- Two of these hang an aircraft's tailplane under a round tail boom, 55 mm apart. Yearly need: 60.
- Datum: the boom's axis; y right, z up.
- Boom: aluminium tube 36 mm across, 1 mm wall. It must not be drilled, and the tail must come off for service.
- Tailplane: flat top at z -21, held by M4 screws from below at y ±20.
- Servo plates: flat, upright, at y ±25, each held to every saddle by one M3 screw at z -5.
- Loads on the pair: 131 N up or down from the tailplane, 60 N along the boom at launch, and 2 N m from each servo.
- Room along the boom: under 40 mm for each.
- Outdoors, with engine vibration.

Since the boom may not be drilled, the saddle grips it. It is a split ring, bored 36.05 mm, with a 3 mm slit and an M4 screw across two lugs, 26 mm above the axis. The ring's wall is 3 mm, thin enough to close on the tube.

Below the axis the ring merges into a block 50 mm wide. Its flat foot meets the tailplane and its sides seat the servo plates, so three neighbours are located from one piece. The M4 threads are 8 mm deep in holes of 11 mm. These end 3.5 mm below the M3 holes that cross above them.

At 12 mm thick there is room for M4 threads on the centre line with 4 mm of metal each side. It is milled from 6061-T6 and anodised. Only friction stops the tail from turning on the boom, so that grip must be tested.

The model, in CadQuery:

```python
"""Tail saddle.

The origin lies on the boom's axis, in the saddle's front face. Here x runs right, y up and z aft: the brief's y and z are x and y."""

from math import acos, cos, hypot, sin, sqrt
import cadquery as cq

LEFT, RIGHT = -1, 1
SIDES = (LEFT, RIGHT)
BOOM_Z, BOOM_D = 222, 36
TAIL_Z = 191
TAIL_HALF = 10
SADDLE_T = 12
SADDLE_HALF = 25
SADDLE_SCREW_Y = 20
SADDLE_R = BOOM_Z - TAIL_Z - TAIL_HALF
SADDLE_SLIT, SADDLE_EAR, CLAMP_Z, CHEEK_SCREW_Z = 3, 8, 26, -5  # the slit's width, half the width over the lugs, two heights from the boom's axis


def saddle_body():
    """The saddle's outline, extruded, with its corners rounded."""
    ear_root = sqrt(SADDLE_R**2 - SADDLE_EAR**2)
    half_angle = acos(SADDLE_EAR / SADDLE_R) / 2
    arc_x, arc_y = SADDLE_R * cos(half_angle), SADDLE_R * sin(half_angle)
    return (
        cq.Workplane("XY")
        .moveTo(-SADDLE_HALF, -SADDLE_R)
        .lineTo(SADDLE_HALF, -SADDLE_R)
        .lineTo(SADDLE_HALF, 0)
        .lineTo(SADDLE_R, 0)
        .threePointArc((arc_x, arc_y), (SADDLE_EAR, ear_root))
        .lineTo(SADDLE_EAR, CLAMP_Z + 5)
        .lineTo(-SADDLE_EAR, CLAMP_Z + 5)
        .lineTo(-SADDLE_EAR, ear_root)
        .threePointArc((-arc_x, arc_y), (-SADDLE_R, 0))
        .lineTo(-SADDLE_HALF, 0)
        .close()
        .extrude(SADDLE_T)
        # outer corners
        .edges("|Z")
        .filter(lambda e: hypot(e.Center().x, e.Center().y) > SADDLE_R + 1)
        .fillet(1)
        # where the ring meets the lugs and the cheeks
        .edges("|Z")
        .filter(lambda e: hypot(e.Center().x, e.Center().y) < SADDLE_R + 1)
        .fillet(2)
    )


SADDLE_THREAD, SADDLE_DRILL = 8, 11

mid = SADDLE_T / 2
saddle = (
    saddle_body()
    .cut(cq.Workplane("XY").circle((BOOM_D + 0.05) / 2).extrude(SADDLE_T))
    .cut(cq.Workplane("XY").center(0, 20).rect(SADDLE_SLIT, 40).extrude(SADDLE_T))
)

# clamp screw: clearance on the right, thread on the left
clamp = cq.Workplane("YZ", origin=(0, CLAMP_Z, mid))
saddle = saddle.cut(clamp.circle(4.5 / 2).extrude(SADDLE_EAR))
saddle = saddle.cut(clamp.circle(4 / 2).extrude(-SADDLE_EAR))

# tail screws, from below
for d, depth in ((4, SADDLE_THREAD), (3.3, SADDLE_DRILL)):
    saddle = saddle.cut(
        cq.Workplane("XZ", origin=(0, -SADDLE_R, mid))
        .pushPoints([(side * SADDLE_SCREW_Y, 0) for side in SIDES])
        .circle(d / 2)
        .extrude(-depth)
    )

# cheek screws
saddle = saddle.cut(
    cq.Workplane("YZ", origin=(0, CHEEK_SCREW_Z, mid))
    .circle(3 / 2)
    .extrude(SADDLE_HALF, both=True)
)

result = saddle
```
